Two neighbouring AA cells in a battery holder must be joined in series at one end. The joint lies flat on the inside of the plastic end wall.

- From the first cell's axis, the second is 15.4 mm away at the same height.
- A 3 mm rivet on each axis clamps the joint to the wall. The rivet heads are 5 and 7 mm across.
- The holder's floor lies 7.1 mm below the axes, and a partition between the cells stands 1.3 mm from the wall.
- A third cell's contact lies another 15.4 mm along, with a solder lug that reaches 7 mm back toward this joint. Neither may be touched.
- Current: up to 2.2 A. Separate springs press the cells.
- Dry rooms, with a chance of leaking cells.
- Yearly need: 10,000.

Since springs do the pressing, this can be a plain flat strip. Mild steel is enough. Over 15.4 mm of length and 8 x 0.3 mm of section its resistance is about 0.8 milliohm, so 2.2 A loses 2 mV. Nickel plating keeps the contact faces from rusting.

The strip is 8 mm wide, so the 7 mm rivet head bears on metal all round, and 23.4 mm long, which leaves 2.4 mm beyond each hole. It ends 4.4 mm short of the third cell's lug. At 0.3 mm thick it slips behind the partition with 1 mm to spare.

The holes are 3.2 mm for the 3 mm rivets. Corners of 3 mm radius leave no points to catch fingers or plastic. There are no bends, so the die only pierces and blanks, in two stations.

The part in FreeCAD (millimetres):

```python
"""Contact link. The origin lies midway between the two cells' axes, on the end wall's inner face; x runs from cell to cell and z away from the wall."""

import FreeCAD as App
import Part
from FreeCAD import Vector

CELL_PITCH = 15.4
LINK_T, LINK_D, LINK_CORNER, RIVET_HOLE = 0.3, 8, 3, 3.2

length = CELL_PITCH + LINK_D
plate = Part.makeBox(length, LINK_D, LINK_T, Vector(-length / 2, -LINK_D / 2, 0))
corners = [e for e in plate.Edges if abs(e.BoundBox.ZLength - LINK_T) < 0.01]
link = plate.makeFillet(LINK_CORNER, corners)

for x in (-CELL_PITCH / 2, CELL_PITCH / 2):
    link = link.cut(Part.makeCylinder(RIVET_HOLE / 2, LINK_T + 2, Vector(x, 0, -1)))

result = link
Part.show(result)
```
